- Carries the hand lever that lifts a jack's safety pawls, and limits its travel.
- The lever is a 10 mm steel rod. It enters through the side wall, square to it, and turns in this part.
- A 5 mm cross pin, fitted through the rod after the rod is in place, reaches 28 mm to one side. It works in a plane 68.5 mm in from the wall's inner face.
- The pin must swing about 31 degrees and stop positively at both ends. The swing is centred 120 degrees up from the level line toward the nearest end wall.
- The lever must not slide out.
- That end wall is 15 mm from the rod's axis.
- Load: a hard pull of 100 N at 55 mm radius.
- 1,000 a year; dirt and water.

One slot can do three jobs here: stop the swing at both ends, hold the lever lengthwise and let the pin in.

The bush is S355 tube, 20 mm outside and 80 mm long, welded to the wall at one end. It clears the end wall by 5 mm and reaches 8 mm past the slot, so the rod is supported on both sides of the pin. The slot goes through one side only, 10 mm round the bush and 6.5 mm along it. At the 10 mm outer radius its half-width spans 30 degrees and the pin's 14.5, which leaves 31 degrees of swing. Along the axis the pin has 1.5 mm of play.

A 100 N pull makes 5.5 N m, or about 550 N on the slot's end, which is light for steel. The tube is sawn and slotted, then drilled to 10.2 mm after welding so that the rod turns freely.

The part in FreeCAD (millimetres):

```python
"""Lever bush. The slot holds the lever's cross pin in place and ends its swing.
The origin is in the middle of the tube. The end at +Z is welded to the wall; the slot looks toward +X, which is the middle of the swing."""

import FreeCAD as App
import Part
from FreeCAD import Vector

WIDTH = 330
WALL_T = 6
INNER_Y = WIDTH / 2 - WALL_T
LINK_Y = 93.5
PAWL_Y = LINK_Y - 3
LEVER_HOLE = 10.2
BUSH_D, BUSH_L, BUSH_SLOT_L, BUSH_SLOT_W = 20, 80, 10, 6.5

BUSH_Y = BUSH_L / 2 - INNER_Y
SLOT_AT = BUSH_Y + PAWL_Y

r = BUSH_SLOT_W / 2
y = BUSH_SLOT_L / 2 - r
bottom, top = SLOT_AT - r, SLOT_AT + r

slot_wire = Part.Wire([
    Part.LineSegment(Vector(0, -y, bottom), Vector(0, y, bottom)).toShape(),
    Part.Arc(Vector(0, y, bottom), Vector(0, y + r, SLOT_AT), Vector(0, y, top)).toShape(),
    Part.LineSegment(Vector(0, y, top), Vector(0, -y, top)).toShape(),
    Part.Arc(Vector(0, -y, top), Vector(0, -y - r, SLOT_AT), Vector(0, -y, bottom)).toShape(),
])
slot = Part.Face(slot_wire).extrude(Vector(BUSH_D, 0, 0))

base = Vector(0, 0, -BUSH_L / 2)
tube = Part.makeCylinder(BUSH_D / 2, BUSH_L, base).cut(
    Part.makeCylinder(LEVER_HOLE / 2, BUSH_L, base)
)

result = tube.cut(slot)
Part.show(result)
```
